We need the piece that hangs a robot's base motor plate under its reducer. Datum: the reducer's axis and its flat underside, with 0° toward the motor and angles anticlockwise from above.

- Reducer: two M3 threads, 9.5 deep, at radius 44, at 125° and 235°.
- Motor plate: its top lies 9.5 mm below the datum. Three M4 screws come up through its slots at radius 44, at 70°, 180° and 290°. The plate slides 3 mm to tension the belt.
- Between them runs a pulley, 48 mm across with its belt, which leaves toward a motor pulley 52 mm away.
- A grease elbow, 8 mm square, hangs at x 34.5, y −26.5.

The piece is fitted to the reducer on the bench, and both then go down through a 104 mm bore. About 40 W of motor heat should pass up through it. Belt pull is under 200 N. Dry inside; 800 a year.

The plate has to hang 9.5 mm down, stay clear of a belt and pass heat. Loose posts would do the first two but conduct badly. One flat arc does all three, so I cut it from 9.53 mm 6061 plate by laser and use the sheet's own thickness as the spacing.

The arc is 15 mm wide on radius 44. Its outside is 103 mm across and passes the 104 mm bore; its inside radius of 36.5 clears the belt's 24. It is left open toward the motor, where the belt and the grease elbow need the room. An end at 305°, to mirror the one at 55°, passes the elbow's corner by only 0.1 mm, which laser cutting does not hold. So the arc ends at 300°, which leaves 3.9 mm.

With some 3,000 mm² of face, its metal adds 0.0095/(167 × 0.003) = 0.02 K/W, under 1 K at 40 W. Its two dry joints add more: at about 0.0003 m²K/W each, 2 × 0.0003/0.003 = 0.2 K/W, or 8 K. That makes about 9 K in all.

Two countersunk holes take the M3 screws into the reducer. Their heads must lie below the face, because the motor plate slides over it. The plate hangs on three M4 threads of its own, so it can be loosened from below while the spacer stays put.

The model, in CadQuery:

```python
"""J1 motor spacer. z = 0 is its lower face, on the motor plate; the reducer's underside, the brief's datum, is at z = 9.53."""

import math
import cadquery as cq

SPACER = 9.53
CLEAR = {3: 3.4, 4: 4.5, 5: 5.5, 6: 6.6, 8: 9.0}


def polar(r, degrees):
    return r * math.cos(math.radians(degrees)), r * math.sin(math.radians(degrees))


J1_POSTS = [polar(44, a) for a in (70, 180, 290)]
SPACER_SCREWS = [polar(44, a) for a in (125, 235)]


def arc_band(r, width, start, end):
    inner, outer, middle = r - width / 2, r + width / 2, (start + end) / 2
    return (
        cq.Workplane("XY")
        .moveTo(*polar(outer, start))
        .threePointArc(polar(outer, middle), polar(outer, end))
        .tangentArcPoint(polar(inner, end), relative=False)
        .threePointArc(polar(inner, middle), polar(inner, start))
        .tangentArcPoint(polar(outer, start), relative=False)
        .close()
    )


outline = arc_band(44, 15, 55, 300)  # at 305 its end would all but touch the grease elbow
thickness = SPACER

result = (
    outline.extrude(thickness)
    .faces("<Z")
    .workplane(origin=(0, 0, 0))
    .pushPoints([(x, -y) for x, y in J1_POSTS])  # y is reversed, seen from below
    .hole(4)
    .faces("<Z")
    .workplane(origin=(0, 0, 0))
    .pushPoints([(x, -y) for x, y in SPACER_SCREWS])
    .cskHole(CLEAR[3], 6.9, 90)
)
```
